- Steadies the upper part of an upright lift cylinder beside a mast rail. The cylinder stands on its own seat, which takes the lifting force.
- Cylinder: 63 mm outside, its axis 35 mm from the rail's flat outer face.
- The cylinder has to find its own line with the moving mast, so it needs about 2 mm of freedom in every direction.
- Rail: 125 mm wide, tapped M8 at 53 mm either side of its middle, both at one height.
- Load: below 100 N sideways, from the cylinder's lean as the mast tilts by up to 4°.
- The cylinder is slid in from the side first; this part goes on after it.
- Indoors, near oil. Two a truck, 600 a year.

With less than 100 N to hold, a strip of 3 mm S355, 40 mm wide, is ample. What matters is the shape: a U that goes over the cylinder from outside and screws to the rail on two feet.

Inside, the U is 67 mm wide and its back lies 68.5 mm from the rail's face. Round a 63 mm cylinder whose axis is at 35, that leaves 2 mm on both sides and 2 mm behind. The two large bends have an inner radius of 31.5 mm and follow the barrel.

The feet turn out with a 4.5 mm radius and make the strap 129 mm wide overall. Their 9 mm holes are 106 mm apart, far enough from the bends for an M8 head to sit flat. The blank is laser cut, bent four times and zinc plated, as paint would rub off against the cylinder.

CAD program (FreeCAD, mm):

```python
"""Ram strap. Leaves the ram 2 of play all round to line up with the inner mast."""

import math

import FreeCAD as App
import Part
from FreeCAD import Vector

SHEET = 3
RAIL = (125, 50)
OUTER_X = 340
RAM_X = 375
RAM_TUBE = 63
STRAP_HOLE, STRAP_WIDE = 53, 40
CLEAR = {3: 3.4, 4: 4.5, 5: 5.5, 6: 6.6, 8: 9, 10: 11, 12: 13.5, 16: 17.5, 20: 22}


def mirrored(half):
    """The corners of a right half, followed by those of the left."""
    return [*half, *((-u, *rest) for u, *rest in reversed(half))]


def outline(corners, z):
    """A face at height z through square corners (u, v) or (u, v, radius)."""
    points = [Vector(u, v, z) for u, v, *_ in corners]
    starts, ends, arcs = [], [], []
    for i, (u, v, *radius) in enumerate(corners):
        corner = points[i]
        r = radius[0] if radius else 0
        back = (points[i - 1] - corner).normalize()
        ahead = (points[(i + 1) % len(points)] - corner).normalize()
        start, end = corner + back * r, corner + ahead * r
        middle = corner + (back + ahead) * (r * (1 - math.sqrt(0.5)))
        starts.append(start)
        ends.append(end)
        arcs.append(Part.Arc(start, middle, end).toShape() if r else None)
    edges = []
    for i, arc in enumerate(arcs):
        edges.append(Part.LineSegment(ends[i - 1], starts[i]).toShape())
        if arc:
            edges.append(arc)
    return Part.Face(Part.Wire(edges))


r, out = RAM_TUBE / 2, RAM_X - OUTER_X
end = RAIL[0] / 2 + 2
inside, bottom = r + 2, -out - r - 2

section = outline(mirrored([
    (inside, bottom, r),
    (inside, 0, 4.5 + SHEET),
    (end, 0),
    (end, -SHEET),
    (inside + SHEET, -SHEET, 4.5),
    (inside + SHEET, bottom - SHEET, r + SHEET),
]), -STRAP_WIDE / 2)
strap = section.extrude(Vector(0, 0, STRAP_WIDE))

for x in (-STRAP_HOLE, STRAP_HOLE):
    strap = strap.cut(Part.makeCylinder(CLEAR[8] / 2, SHEET, Vector(x, -SHEET, 0), Vector(0, 1, 0)))

result = strap
Part.show(result)
```
